Job: shut the back of a contact housing in a C19 connector before soft plastic is moulded round it. Datum: connector face z = 0, cable toward +z.

- The housing opens to the rear: a seat of 22 x 13.4 mm from z = 24 to 22, then three rooms of 9 x 5.4 down to z = 20.5, where the contacts' boxes end. Room centres: x = ±6.5, y = -4, and x = 0, y = 4.
- A blind 4.6 mm bore also opens at z = 22, at x = 8.3, y = 3.8.
- From each box a tail of 6.2 x 0.7 mm runs back along the room's outer side in y. The contacts are already on their cable.
- Crimps lie from z = 25 to 32, the earth one above y = 0, the live ones below at x = -9.6 and 3.4. Poles must stay apart as far as the sheath at z = 46.
- Entering blades push each contact back with up to 17 N.
- Steel blades of 6 x 2 carry the housing in the next mould and need support at their tips.
- Melt must stay out. 200,000 a year.

The cover must press tightly into a rigid seat and insulate, so it is injection moulded in flame-retardant PBT with 30% glass.

A 2 mm plate carries one plug for each room. Plate and plugs are 0.03 mm larger a side than their seats, which shuts out the melt. The plugs end against the boxes at z = 20.5 and take the thrust of entering blades.

The contacts already hang on the cable, so their tails can't be threaded through holes. Open notches, 6.14 mm wide, let them be laid in from the side and pinch them. Sockets 1.5 mm deep in the plugs hold the tips of the steel blades.

Behind the plate, a barrier 1.8 mm thick runs to z = 36.5 between earth and live crimps. Four fins stand on it; the one at x = 0 parts the two live crimps. Two reach 45.5, close to the sheath.

The gate sits on a 2.4 mm pip that stands free in the housing's bore, so its mark can't keep the plate off its seat.

The part in CadQuery (millimetres):

```python
"""Housing cover."""

import math
import cadquery as cq

DRAFT = 0.6  # along cores and slides
PINCH = 0.03
BLADE_W, BLADE_H = 6, 2
SLOT_PITCH = 13
EARTH_OFFSET = 8
POLES = [*[(side * SLOT_PITCH / 2, -EARTH_OFFSET / 2) for side in (-1, 1)], (0, EARTH_OFFSET / 2)]  # line, neutral, earth
CONTACT_T, CONTACT_BEND_R = 0.7, 0.7  # half-hard brass strip, which yields at 330 MPa or more
BOX_W = 9
BOX_H = 5.4
BOX_END = 20.5
BOX_R = CONTACT_BEND_R + CONTACT_T
LEAF_W = BOX_W - 2 * BOX_R  # the stem's width too: 4.3 mm2 for 16 A
COVER_Z, COVER_END = 22, 24
COVER_W, COVER_H = SLOT_PITCH + BOX_W, EARTH_OFFSET + BOX_H
BARRIER_T, BARRIER_END, FIN_H = 1.8, 36.5, 5
FINS = [(0, -1, 39), (7.2, -1, 45.5), (-2, 1, 40), (-6.8, 1, 45.5)]  # x, side of the barrier, end: they part the cores and core out the body
CORINGS = [(-8.3, 3.8), (8.3, 3.8)]
GATE_PIP_D, GATE_PIP = 2.4, CORINGS[1]  # the cover is gated on this pip, which stands free in a coring


def cover_blank(more=0):
    """The cover's plate and its three plugs, so much larger all round."""
    plate = (
        cq.Workplane("XY", origin=(0, 0, COVER_Z))
        .rect(COVER_W + 2 * more, COVER_H + 2 * more)
        .extrude(COVER_END - COVER_Z)
        .edges("|Z")
        .fillet(BOX_R + more)
    )
    plugs = (
        cq.Workplane("XY", origin=(0, 0, BOX_END))
        .pushPoints(POLES)
        .rect(BOX_W + 2 * more, BOX_H + 2 * more)
        .extrude(COVER_Z - BOX_END)
        .edges("|Z")
        .fillet(BOX_R + more)
    )
    return plate.union(plugs)


def make_cover():
    pip = (
        cq.Workplane("YX", origin=(*GATE_PIP, COVER_Z))
        .circle(GATE_PIP_D / 2)
        .extrude(COVER_Z - BOX_END, taper=DRAFT)
    )
    # notches, into which the stems are laid from the side
    notches = (
        cq.Workplane("XY", origin=(0, 0, BOX_END))
        .pushPoints([(x, y + math.copysign(BOX_H / 2 + PINCH, y)) for x, y in POLES])
        .rect(LEAF_W - 2 * PINCH, 2 * CONTACT_T)
        .extrude(COVER_END - BOX_END)
    )
    # sockets for the tips of the blades that carry the insert in the body's mould
    sockets = (
        cq.Workplane("XY", origin=(0, 0, BOX_END))
        .pushPoints(POLES)
        .rect(BLADE_W + 2 * PINCH, BLADE_H + 2 * PINCH)
        .extrude(COVER_Z - BOX_END)
    )
    barrier = (
        cq.Workplane("XY", origin=(0, 0, COVER_END))
        .rect(COVER_W + 2 * PINCH, BARRIER_T)
        .extrude(BARRIER_END - COVER_END, taper=DRAFT)
    )
    cover = cover_blank(PINCH).union(pip).cut(notches).cut(sockets).union(barrier)
    for x, side, end in FINS:
        fin = (
            cq.Workplane("XY", origin=(x, side * (FIN_H - BARRIER_T / 2) / 2, COVER_END))
            .rect(BARRIER_T, FIN_H + BARRIER_T / 2)
            .extrude(end - COVER_END, taper=DRAFT)
        )
        cover = cover.union(fin)
    return cover


result = make_cover()
```
